This is one of the main springs of an unpowered back-assist suit. It runs up the wearer's back from a strap that rises from the right hip to the top of the left shoulder, and stretches when the wearer bends.

Upright, it must lie without tension. At 86 mm of stretch it should pull 20 N and at 198 mm 45 N; the rated pull is 70 N.

Measure from the seam on the strap. The strap is 38 mm wide and 1.2 thick, and the seam on the shoulder pad begins 330 mm farther on, along the back. Both ends are sewn, and either neighbour has room for a lap of up to 43 mm. The pad is about 80 mm wide. Another such band crosses underneath, and the wearer leans back on both, so thickness matters. Sweat, washing at 40 °C, 2,000 a year.

Both load points give the same rate: 20 / 86 and 45 / 198 are 0.23 N/mm. Over 330 mm of free length, that is a band which doubles its length at 0.23 × 330 = 76 N. At the rated 70 N it stretches by 70 / 0.23 = 304 mm, or 92%.

Woven rubber elastic does this and stays flat; a coil spring would be a lump under the back. I take it 50 mm wide and 1.5 thick. The width spreads the pull over much of the 80 mm pad and covers the 38 mm strap at the lap.

About 40 mm at each end is sewn down, which brings the cut length to some 410 mm. It is cut unstretched, since any stretch at the blade would change the free length and with it the rate. The band comes woven to width, so a hot knife makes two square, sealed ends and its selvedges stay whole.

The part in FreeCAD (millimetres):

```python
"""Right upper elastic, bent as worn and in its place on the suit: z is up, the wearer faces -y and the wearer's left is +x.
The origin is not at the strap's seam. That seam takes the band's lowest 40, and the 330 of free length begins above it, near (15, 105, 453).
upper_elastic draws the mirror image, from the left hip to the right shoulder; the mirror at the end turns it over."""

import math
import FreeCAD as App
import Part
from FreeCAD import Vector

FACE = 1
PAD_FOAM = 3
BELT_FOAM = 2
WEBBING = 1.2
ELASTIC = 1.5
BAND = 50
PLY = WEBBING + 0.1
PAD_OUT = PAD_FOAM / 2 + FACE
BELT_OUT = BELT_FOAM / 2 + FACE
LOIN_Y = 90
DIAGONAL = 20
PULLEY_X = 50
PULLEY_Z = 274
PULLEY_THICK = 4
PULLEY_TRAVEL = [-95, 55]  # at 120 degrees of the hip, and at 90 of the lumbar spine
GUIDE_THICK = 3
TAKE_UP, LAP_ROOM, STRAP_LAP = 40, 15, 40  # the room takes the pulley's bar, 7, and the slant of the lap's end, 4.4
STRAP_LEAD = -PULLEY_TRAVEL[0] + TAKE_UP + LAP_ROOM + STRAP_LAP  # the lap is clear of the pulley at full travel with the strap drawn in
WAIST_STRAND_Y = LOIN_Y + BELT_OUT + WEBBING / 2
RISING_STRAND_Y = WAIST_STRAND_Y + WEBBING + GUIDE_THICK
PULLEY_Y = RISING_STRAND_Y + (WEBBING + PULLEY_THICK) / 2
FALLING_STRAND_Y = PULLEY_Y + (WEBBING + PULLEY_THICK) / 2
UPPER_BACK = (110, 88, 712, 180, 22, 120)
SHOULDER = (130, 40, 749, 90, 82, 26)
COLLARBONE = (135, -22, 701, 30, 40, 40)
ELASTIC_END = 20

X, Z = Vector(1, 0, 0), Vector(0, 0, 1)


def other_side(row):
    return (-row[0], row[1], row[2], -row[3], *row[4:])


def panel(row, heading=0):
    """The placement of a panel. Its x runs level to the right, as seen from outside, or is turned up from there."""
    x, y, z, turn, tilt = row[:5]
    return App.Placement(Vector(x, y, z), App.Rotation(Z, turn) * App.Rotation(X, 90 - tilt) * App.Rotation(Z, heading))


class Drape:
    """The way of a flat pattern over the body: flat panels with rolled bends between them.
    A pattern is drawn in u (along) and v (across); h is the height over the way."""

    def __init__(self, plane):
        self.panels, self.bends = [plane], []

    def onto(self, row, h=0):
        """Bends it onto a panel of the body, h above that."""
        last, target = self.panels[-1], panel(row)
        up, out = last.Rotation.multVec(Z), target.Rotation.multVec(Z)
        along = up.cross(out).normalize()
        slide = out.cross(along)
        radius = row[5] + h
        foot = target.Base - out * row[5]
        centre = foot - slide * (((foot - last.Base).dot(up) + radius) / slide.dot(up))
        angle = up.getAngle(out)
        width = radius * angle
        start = last.inverse().multVec(centre)
        start.z = 0
        ahead = last.Rotation.inverted().multVec(along.cross(up))
        turn = App.Placement(Vector(0, 0, 0), App.Rotation(along, math.degrees(angle)), centre)
        self.panels.append(turn * last * App.Placement(ahead * -width, App.Rotation()))
        self.bends.append((centre, along, start, ahead, width, radius))

    def crossing(self, k, v, run):
        """The u at which the line v has come that far into a bend."""
        _, _, start, ahead, _, _ = self.bends[k]
        return (start.dot(ahead) + run - v * ahead.y) / ahead.x

    def end(self):
        """Where the line v = 0 leaves the last bend."""
        return self.crossing(-1, 0, self.bends[-1][4])

    def at(self, k, u, v, h=0):
        """A point of the pattern as it lies on a bend."""
        centre, along, start, ahead, _, radius = self.bends[k]
        spot = Vector(u, v, 0)
        run = (spot - start).dot(ahead)
        turn = App.Placement(Vector(0, 0, 0), App.Rotation(along, math.degrees(run / radius)), centre)
        return turn.multVec(self.panels[k].multVec(spot - ahead * run + Vector(0, 0, h)))

    def wall(self, k, spots):
        """A cut square through the cloth on a bend, with some height to spare."""
        seams = []
        for h in (-ELASTIC, ELASTIC):
            curve = Part.BSplineCurve()
            curve.interpolate([self.at(k, u, v, h) for u, v in spots])
            seams.append(curve.toShape())
        return Part.makeRuledSurface(*seams)


def flat_part(way, k, corners):
    """The band on a panel."""
    points = [Vector(u, v, -ELASTIC / 2) for u, v in corners]
    solid = Part.Face(Part.makePolygon(points + points[:1])).extrude(Vector(0, 0, ELASTIC))
    return solid.transformed(way.panels[k].toMatrix())


def bent_part(way, k, length):
    """The band on a bend: a rolled sheet, trimmed to the band's sides and end."""
    centre, along, _, ahead, width, radius = way.bends[k]
    middle = Vector(way.crossing(k, 0, 0), 0, 0)
    across = Vector(-ahead.y, ahead.x, 0) * BAND
    low, high = Vector(0, 0, -ELASTIC / 2), Vector(0, 0, ELASTIC / 2)
    points = [middle - across + low, middle + across + low, middle + across + high, middle - across + high]
    points = [way.panels[k].multVec(p) for p in points]
    sheet = Part.Face(Part.makePolygon(points + points[:1])).revolve(centre, along, math.degrees(width / radius))

    walls = [
        way.wall(k, [(way.crossing(k, v, width * i / 24), v) for i in range(-4, 29)])
        for v in (-BAND / 2, BAND / 2)
    ]
    leave = way.crossing(k, 0, width)
    if length < leave:
        walls.append(way.wall(k, [(length, BAND * i / 12) for i in range(-24, 25)]))
    inside = way.at(k, (middle.x + min(length, leave)) / 2, 0)
    pieces, _ = sheet.generalFuse(walls)
    return [s for s in pieces.Solids if s.isInside(inside, 1e-6, True)][0]


def band(way, length):
    """A length of woven band, with square ends, whose middle layer goes that way and ends on the last bend."""
    parts = []
    sides = (-BAND / 2, BAND / 2)
    begin = [0, 0]
    for k, bend in enumerate(way.bends):
        stop = [way.crossing(k, v, 0) for v in sides]
        parts.append(flat_part(way, k, [
            (begin[0], sides[0]), (stop[0], sides[0]), (stop[1], sides[1]), (begin[1], sides[1])]))
        parts.append(bent_part(way, k, length))
        begin = [way.crossing(k, v, bend[4]) for v in sides]
    return parts[0].multiFuse(parts[1:], 1e-5).Solids[0]


def diagonal_frame(y):
    """At the left pulley, with x up the back toward the right shoulder."""
    return panel((PULLEY_X, y, PULLEY_Z, 180, 0), heading=90 - DIAGONAL)


def upper_elastic(over, side):
    """0.23 N/mm. From the left pulley strap, lapped on its inner or outer side, to the right shoulder."""
    h = PAD_OUT + ELASTIC / 2
    frame = diagonal_frame(FALLING_STRAND_Y + over + side * (WEBBING + ELASTIC) / 2)
    way = Drape(frame * App.Placement(Vector(STRAP_LEAD - STRAP_LAP, 0, 0), App.Rotation()))
    for row in (UPPER_BACK, SHOULDER, COLLARBONE):
        way.onto(other_side(row), h)
    return band(way, way.end() - ELASTIC_END)


piece = upper_elastic(PLY, 1)

result = piece.mirror(Vector(0, 0, 0), X)
Part.show(result)
```
